Below the front of a swing bench's cushion, the seat's rail and mesh can be seen. We want a piece that hides them.

It is sewn to the underside of the cushion along the front edge. That edge is 420 mm above the ground and 1,326 mm long, and the underside slopes down to the rear at 9 degrees. The rail is a 28 mm tube just behind the edge, and its lowest point is 388 mm high. Sitters' heels swing underneath, so stay at least 200 mm above the ground.

The free edge will be bound with 16 mm bias tape, folded over it. It hangs outdoors in sun and wind. One for each swing, 20,000 a year.

It is one flat panel of outdoor fabric, 1,290 mm wide and 143 deep, cut from the roll. It hangs to about 274 mm above the ground, clear of the heels. The width stays 18 mm inside each end of the cushion.

The lower edge has three scallops with two notches between them. The notches are 55 mm deep, so even there 88 mm of cloth remains. That reaches down to about 329 mm, well below the rail.

Bias tape follows a curve but not a sharp corner, so the scallops are rounded at 65 mm and the notches at 25. The ends lean in by 18 mm towards the bottom.

Along the top, a 12 mm seam allowance folds back under the cushion, following its 9 degree slope. The stitching then lies out of sight.

The model, in FreeCAD:

```python
"""Skirt."""

import FreeCAD as App
import Part
from FreeCAD import Vector
from math import cos, radians, sin, tan

SLOPE = 9
CLOTH = 0.3
SEAM = 12
FOLD_R = 2
SKIRT = (1290, 143, 3, 18, 65, 55, 30, 25)


def folded(width):
    """Cloth, `width` along x, folded over to the rear and down by SLOPE, with a seam after the fold."""
    turn = 90 + SLOPE
    inner, outer = FOLD_R, FOLD_R + CLOTH

    def on_fold(radius, angle):
        a = radians(angle)
        return Vector(-width / 2, FOLD_R + CLOTH / 2 - radius * cos(a), radius * sin(a))

    def arc(radius):
        return Part.Arc(on_fold(radius, 0), on_fold(radius, turn / 2), on_fold(radius, turn)).toShape()

    seam = Vector(0, SEAM * cos(radians(SLOPE)), -SEAM * sin(radians(SLOPE)))
    start, end = on_fold(outer, turn), on_fold(inner, turn)
    seam_edges = Part.makePolygon([start, start + seam, end + seam, end]).Edges
    closing = Part.makeLine(on_fold(inner, 0), on_fold(outer, 0))
    profile = Part.Wire([arc(outer), *seam_edges, arc(inner), closing])
    return Part.Face(profile).extrude(Vector(width, 0, 0))


def edges_along_y(shape, z):
    """The edges of `shape` that run along y at height `z`."""
    return [
        e
        for e in shape.Edges
        if all(abs(v.Z - z) < 1e-4 for v in e.Vertexes)
        and abs(e.Vertexes[0].X - e.Vertexes[-1].X) < 1e-4
    ]


def scallops(width, depth, count, lean, corner, notch, angle, radius):
    """A flap with a scalloped free edge, its top edge on the x axis."""
    apex = notch + radius / sin(radians(angle)) - radius
    half = apex * tan(radians(angle))
    edge = [(-width / 2, 0), (lean - width / 2, -depth)]
    for x in (width * (k / count - 0.5) for k in range(1, count)):
        edge += [(x - half, -depth), (x, apex - depth), (x + half, -depth)]
    edge += [(width / 2 - lean, -depth), (width / 2, 0)]
    outline = Part.makePolygon([Vector(x, -CLOTH / 2, z) for x, z in edge + edge[:1]])
    flap = Part.Face(outline).extrude(Vector(0, CLOTH, 0))
    # the notches, then the lower corners
    flap = flap.makeFillet(radius, edges_along_y(flap, apex - depth))
    return flap.makeFillet(corner, edges_along_y(flap, -depth))


result = folded(SKIRT[0]).fuse(scallops(*SKIRT)).removeSplitter()
Part.show(result)
```
